Eighteen sleeved tap leads run from the coils of a 10 kV transformer over the top of the core clamp to a switch under the cover. This part supports them there and keeps them apart.

Datum: the clamp's top face, midway along it.
- Leads cross from back to front, with their axes 33 up; each needs an opening of 6.5
- Three groups, centred on x = 0 and ±315, of six leads 18.85 apart
- The leads already hang from the switch, so they are laid in from above; a flat cap, its underside 36.25 up, then closes the openings
- Two M10 bolts at x = ±88 pass through clamp, part and cap
- Seats 3 up: washers at the bolts, and tape bands at x = ±223
- Steel hanger washers begin at x = ±395
- Leads are at up to 10 kV and carry 513 A in a short circuit
- Oil up to 100 °C; 600 a year

The cleat must insulate, fill the height between seats and cap, and accept leads that can't be threaded. Beech does this cheaply: dried and soaked in oil it insulates, and a straight bar needs only sawing, drilling and milling.

The height is 36.25 − 3 = 33.25. Eighteen slots, 6.5 wide and 6.5 deep, are milled across the top and left open, so each lead drops in and the cap shuts it in. The slots' floors are 29.75 above the earthed clamp. Between neighbouring slots stands 12.3 of wood.

At 750 long, the bar leaves 9.6 of wood outside the last slots and ends 20 short of the hanger washers. It is 30 wide, which leaves 9.5 on each side of the 11 holes for the M10 bolts. The bolts pass between the lead groups, with 32 from hole to nearest slot.

The model, in CadQuery:

```python
"""Top cleat. The tap leads are laid into its open slots, which the cap then closes. z = 0 is its underside, 3 above the clamp's top face."""

from math import radians
import cadquery as cq

SIDES = (-1, 1)
CLEAR = {4: 4.5, 6: 6.6, 8: 9, 10: 11, 12: 13.5, 16: 18, 20: 21}
SKID_H = 100
FLOOR_T = 5
FLOOR_Z = SKID_H + FLOOR_T
WINDOW_H = 455
PACKETS = [(165, 54), (155, 78), (140, 103), (120, 126), (95, 145), (65, 160)]  # width of the strips, depth of the stack
YOKE_H = PACKETS[0][0]
CORE_FOOT_T = 15
FOOT_PAD_T = 2
CORE_Z = FLOOR_Z + CORE_FOOT_T + FOOT_PAD_T  # the core's feet stand on the tank's floor
CORE_TOP = CORE_Z + 2 * YOKE_H + WINDOW_H
YOKE_BAND_T = 3
CLEAT_BOLT_X = 88
TAP_STEP, TAP_POSITIONS = 30, 5
MODULE = 2
TEETH = 36
PINION_R = MODULE * TEETH / 2
STUD_PITCH = PINION_R * radians(TAP_STEP)
BRIDGE_PITCH = 315  # from the middle of one lead group to the next
BRIDGE_XS = (-BRIDGE_PITCH, 0, BRIDGE_PITCH)
TAP_OFFSETS = [(k - TAP_POSITIONS / 2) * STUD_PITCH for k in range(TAP_POSITIONS + 1)]
TAP_XS = [x + offset for x in BRIDGE_XS for offset in TAP_OFFSETS]
LEAD_HOLE = 6.5
LEAD_Z = 940
CLEAT_L = 750
CLEAT_W = 30
TOP_CLEAT_Z, CLEAT_CAP_Z = CORE_TOP + YOKE_BAND_T, LEAD_Z + LEAD_HOLE / 2
TOP_CLEAT_H = CLEAT_CAP_Z - TOP_CLEAT_Z

CLEAT_HOLES = [(s * CLEAT_BOLT_X, 0) for s in SIDES]

result = (
    cq.Workplane("XY")
    .box(CLEAT_L, CLEAT_W, TOP_CLEAT_H, centered=(True, True, False))
    .faces(">Z")
    .workplane()
    .pushPoints(CLEAT_HOLES)
    .hole(CLEAR[10])
    .faces(">Z")
    .workplane()
    .pushPoints([(x, 0) for x in TAP_XS])
    .rect(LEAD_HOLE, CLEAT_W)
    .cutBlind(-LEAD_HOLE)
)
```
